A palletizer's turning head carries one bag at a time, and this piece is its roof and side walls. Bags of 50 kg, 600 x 400 x 150 mm, slide in lengthwise from one end, up to 100 mm off line, onto two gates 764 mm long that carry them 270 mm below the roof. From the roof's middle, six M10 screws on a 222 mm circle go up through the roof and an 8 mm plate welded on it, 350 mm long and 496 mm wide, and hold it from above; a separate wall closes the far end at 400 mm, and a sensor looks down through the roof at 358 mm toward that wall. The gates hang from plates across the roof, 371 mm back and 334 mm forward, with up to 0.5 kN of weight each; their arms pass 273 mm to each side, and they reach 382 mm toward the mouth. Bags lean on the walls with 100 N. Forty are needed a year, in abrasive dust.

Through the gates the bag hangs on the roof; folded into a channel, 3 mm S235 carries it, and the plate welded on top spreads it to the six screws. Laser and brake make roof and both walls from one sheet, with no seam where the bag rubs.

The shell is 526 mm wide outside, which leaves 10 mm to the gates' arms, and 800 mm long, so it covers the gates. The walls reach 210 mm down. They overlap the upper 90 mm of a 150 mm bag and stay 60 mm above the gates.

At the mouth each wall runs on into a wing 110 mm long, turned out by 25 degrees. The opening grows from 520 to about 610 mm and catches a bag that arrives 100 mm off line. The wings start beyond the gates' reach, and 25 mm below the roof, so they fold clear of its bends.

The roof has six 11 mm holes for the screws and one of 15 mm for the sensor. Each wall has a window of 420 x 80 mm.

The part in CadQuery (millimetres):

```python
"""Holder shell. From the middle of its top."""

import math
import cadquery as cq

CLEAR = {4: 4.5, 5: 5.5, 6: 6.6, 8: 9, 10: 11, 12: 13.5, 14: 15.5, 16: 17.5}  # ISO 273, medium
RING_OUTER_BOLTS = 222
SHELL_T = 3
SHELL_HALF = 400
SHELL_Y = 263
SHELL_H = 210
WINDOW, FLARE, FLARE_ANGLE, FLARE_TOP = (420, 80), 110, 25, 25  # the walls flare at the mouth, and lead a bag in
HANG_T = 8
HANG_X = (-385, 320)
HANG_GAP = 5
HINGE_T = 10
HINGE_FACE = [x + HANG_T / 2 + HANG_GAP + HINGE_T for x in HANG_X]


def channel(width, height, r):
    """A block as long as the shell that stands on its lower edge, with its top edges rounded."""
    return (
        cq.Workplane("XY", origin=(0, 0, -SHELL_H))
        .box(2 * SHELL_HALF, width, height, centered=(True, True, False))
        .edges("|X and >Z")
        .fillet(r)
    )


def flared_wall():
    """The flare at +y, bent with an inside radius of one sheet thickness."""
    a = math.radians(FLARE_ANGLE)
    knee = (SHELL_HALF + 10, SHELL_Y)
    inner_knee = (knee[0] + SHELL_T * math.tan(a / 2), SHELL_Y - SHELL_T)
    tip = (knee[0] + FLARE * math.cos(a), knee[1] + FLARE * math.sin(a))
    inner_tip = (tip[0] + SHELL_T * math.sin(a), tip[1] - SHELL_T * math.cos(a))
    height = SHELL_H - FLARE_TOP
    middle = -SHELL_H + height / 2
    return (
        cq.Workplane("XY", origin=(0, 0, -SHELL_H))
        .polyline([(SHELL_HALF, SHELL_Y), knee, tip, inner_tip, inner_knee, (SHELL_HALF, SHELL_Y - SHELL_T)])
        .close()
        .extrude(height)
        .edges("|Z")
        .edges(cq.selectors.NearestToPointSelector((*knee, middle)))
        .fillet(SHELL_T)
        .edges("|Z")
        .edges(cq.selectors.NearestToPointSelector((*inner_knee, middle)))
        .fillet(2 * SHELL_T)
    )


flare = flared_wall()
window = (
    cq.Workplane("XY")
    .box(WINDOW[0], 2 * SHELL_Y + 20, WINDOW[1])
    .edges("|Y")
    .fillet(25)
    .translate((0, 0, -SHELL_H / 2 + 20))
)

part = (
    channel(2 * SHELL_Y, SHELL_H, 2 * SHELL_T)
    .cut(channel(2 * (SHELL_Y - SHELL_T), SHELL_H - SHELL_T, SHELL_T))
    .union(flare)
    .union(flare.mirror("XZ"))
    .cut(window)
)

outer_holes = (
    cq.Workplane("XY")
    .polarArray(RING_OUTER_BOLTS / 2, 30, 360, 6)
    .circle(CLEAR[10] / 2)
    .extrude(-SHELL_T)
)
hinge_hole = cq.Workplane("XY").center(HINGE_FACE[0] + 8, 0).circle(15 / 2).extrude(-SHELL_T)

result = part.cut(outer_holes).cut(hinge_hole)
```
